Each fork of a 1,500 kg pallet truck is a channel open below, 182 × 55 × 5 mm. It needs reinforcing along both flanges, and a seat for the pin on which its roller arm swings. 800 reinforcements a year.

Datum: the pin's axis, y toward the fork's tip, z up.

- The heel wall that the fork is welded to stands at y = −675.
- Flange: its inner face is 86 mm from the fork's middle, and its lower edge is at z = −4. The bend to the top begins at z = 38.5. Round the pin's axis the flange has a 34 mm hole, open below, so the pin's head seats on the reinforcement and the pin bears on that alone.
- The top has a window for the rollers from y = 43 to 247.
- The roller arm's bosses reach 75 mm from the fork's middle.
- Pin: 20 mm. Each side takes 17 kN toward the tip and 3 kN upward.
- Payload per fork: 7.4 kN, 600 mm from the heel.
- The floor is 29 mm below the axis with the forks down.

Between flange and arm there are 11 mm. A 10 mm plate uses them and leaves 1 mm of play beside the arm. The pin then bears 17,300 / (20 × 10) = 87 MPa, which S355 takes.

The plate runs 945 mm in one piece, from the heel wall to y = 270. That is 23 mm past the roller window, so the fork is backed beside the whole window, and the pin's pull goes straight to the heel. I estimate 80 MPa at the fork's root.

Its height is 38 mm. The top edge stays half a millimetre below the channel's bend, so the plate lies flat on the flange. The lower edge stands 4 mm above the flange's, which leaves a ledge for the weld.

The pin's axis lies on that lower edge, so a boss of 17 mm radius hangs below it, 12 mm off the floor. The bore is reamed in line with its partner after welding. The blank is laser-cut and needs no bend.

The model, in build123d:

```python
"""Fork doubler."""

from math import atan2, cos, degrees, dist, radians, sin, tan, acos
from build123d import *

def polar(radius, angle, about=(0, 0)):
    return about[0] + radius * cos(radians(angle)), about[1] + radius * sin(radians(angle))


HEEL = 565
DRIVE_Y = 270
WHEELBASE = 1115
FORK_DEEP = 55
FORK_TOP = 80
FORK_T = 5
FORK_R = 7.5
FORK_BOTTOM = FORK_TOP - FORK_DEEP
DOUBLER_T = 10
ROLLER_D = 82
BOGIE = (DRIVE_Y + WHEELBASE, ROLLER_D / 2)
ARM_REACH = (145, 12)
ARM_PIVOT = (BOGIE[0] - ARM_REACH[0], BOGIE[1] - ARM_REACH[1])
PIN = 20
CUT = Mode.SUBTRACT


def at_x(x):
    """Sketch plane for (y, z); it extrudes toward +x."""
    return Plane.YZ.offset(x)


def lifted(sketch, plane):
    """The sketch on that plane, facing the plane's way."""
    return [plane * (f if f.normal_at().Z > 0 else -f) for f in sketch.sketch_local.faces()]


def outline(points, plane=Plane.XY):
    """A closed outline through corners (u, v) or (u, v, radius)."""
    spots, ends = [Vector(p[:2]) for p in points], []
    with BuildSketch() as sketch:
        with BuildLine():
            for k, (here, point) in enumerate(zip(spots, points)):
                back, on = (spots[k - 1] - here).normalized(), (spots[(k + 1) % len(spots)] - here).normalized()
                radius, half = point[2] if len(point) > 2 else 0, acos(max(-1, min(1, back.dot(on)))) / 2
                ends.append((here + back * radius / tan(half), here + on * radius / tan(half)))
                if radius:
                    ThreePointArc(ends[-1][0], here + (back + on).normalized() * radius * (1 / sin(half) - 1), ends[-1][1])
            for (_, start), (end, _) in zip(ends, ends[1:] + ends[:1]):
                if (end - start).length > 1e-6:
                    Line(start, end)
        make_face()
    return lifted(sketch, plane)


def discs(across, spots=((0, 0),), plane=Plane.XY):
    with BuildSketch() as sketch:
        with Locations(*spots):
            Circle(across / 2)
    return lifted(sketch, plane)


def lobes(circles, plane=Plane.XY):
    """A band drawn anticlockwise round circles (u, v, radius); a negative radius is a hollow, 0 a corner."""
    ways = []
    for a, b in zip(circles, circles[1:] + circles[:1]):
        ways.append(degrees(atan2(b[1] - a[1], b[0] - a[0]) - acos((a[2] - b[2]) / dist(a[:2], b[:2]))))
    with BuildSketch() as sketch:
        with BuildLine():
            for k, (a, b) in enumerate(zip(circles, circles[1:] + circles[:1])):
                if a[2]:
                    sweep = (ways[k] - ways[k - 1]) % 360 - 360 * (a[2] < 0)
                    ThreePointArc(*(polar(a[2], ways[k] - sweep * f, a) for f in (1, 0.5, 0)))
                Line(polar(a[2], ways[k], a), polar(b[2], ways[k], b))
        make_face()
    return lifted(sketch, plane)


def holes(across, spots, plane, depth):
    extrude(discs(across, spots, plane), depth, mode=CUT)


(y, z), low, top = ARM_PIVOT, FORK_BOTTOM + 4, FORK_TOP - FORK_T - FORK_R - 0.5
with BuildPart() as doubler:
    extrude(outline([(HEEL - y, low - z), (270, low - z, 5), (270, top - z, 5), (HEEL - y, top - z)], at_x(0)), DOUBLER_T)
    extrude(lobes([(-50, low - z + 1, 0), (0, 0, 17), (50, low - z + 1, 0), (0, 25, 0)], at_x(0)), DOUBLER_T)
    holes(PIN, [(0, 0)], at_x(0), DOUBLER_T)

result = doubler.part
```
